About 55 cables, 4 to 16 mm thick, cross from an electrical cabinet to a machine cabin. They need a closed way near the floor that keeps out dust and feet, and lets no laser light escape.

Datum: the cabin's outer side face and the floor. The cabinet's wall stands 280 mm away, parallel to it. The way's centre is 135 mm up. It is fixed to the cabinet and only enters the cabin, because the two stand on separate feet. The openings in both walls will be cut to suit it, the cabin's with 3 mm of play all round. At the cabinet a rubber entry plate shuts the way's end and closes round each cable. The thin cables lie side by side, up to 18 in a row at 10 mm pitch, and at least four layers must fit. Stay 50 mm clear of the floor. 200 a year.

Eighteen cables at 10 mm pitch take 180 mm of width, and four layers with some 16 mm cables among them want about 70 mm of height. A hollow section of 200 x 80 x 2 gives 196 x 76 mm inside. Its underside lies 95 mm above the floor.

Steel tube is closed on all sides, so its walls stop dust and light without lids or seams, and it stands a kick better than plastic duct. In S235 it can be welded straight to the cabinet wall.

It is sawn square to 290 mm: 280 mm for the gap and 10 mm to reach into the cabin. That end is left free, so cabin and cabinet can settle apart without straining the weld. But the 3 mm gap round it lets laser light and dust through, and the machine has nothing yet to close it. The cabin's designer is asked to add a collar of 2 mm black EPDM rubber before the machine is made, 190 x 70 mm inside and 240 x 120 mm outside. Until it is fitted, the laser must stay off. It has to be stretched over the tube before the cabinet is set in place, then slid up to the cabin and glued to its outer face, on a band 17 mm wide round the opening. Its 5 mm lip must point to the cabinet, so that it doesn't fill the gap, and will still lap the tube by 2 mm when that shifts by its 3 mm of play. The tube needs no holes. The sawn end is sharp, so a rubber bush has to cover it before cables are pulled.

The part in CadQuery (millimetres):

```python
"""Cableway. The origin is the centre of its free end, 10 inside the cabin's outer face and 135 above the floor; x runs to the cabinet, z up."""

import cadquery as cq

CABIN_HALF = 1800
CABINET = (2405, -190, 0)
CABINET_HALF = 325
CABLEWAY = (200, 80, 2)


def tube(section, length):
    """A hollow section along x; its width and height lie on y and z."""
    w, h, wall = section
    outer = cq.Workplane("YZ").rect(w, h).extrude(length).edges("|X").fillet(2 * wall)
    inner = cq.Workplane("YZ").rect(w - 2 * wall, h - 2 * wall).extrude(length).edges("|X").fillet(wall)
    return outer.cut(inner)


result = tube(CABLEWAY, CABINET[0] - CABINET_HALF - CABIN_HALF + 10)
```
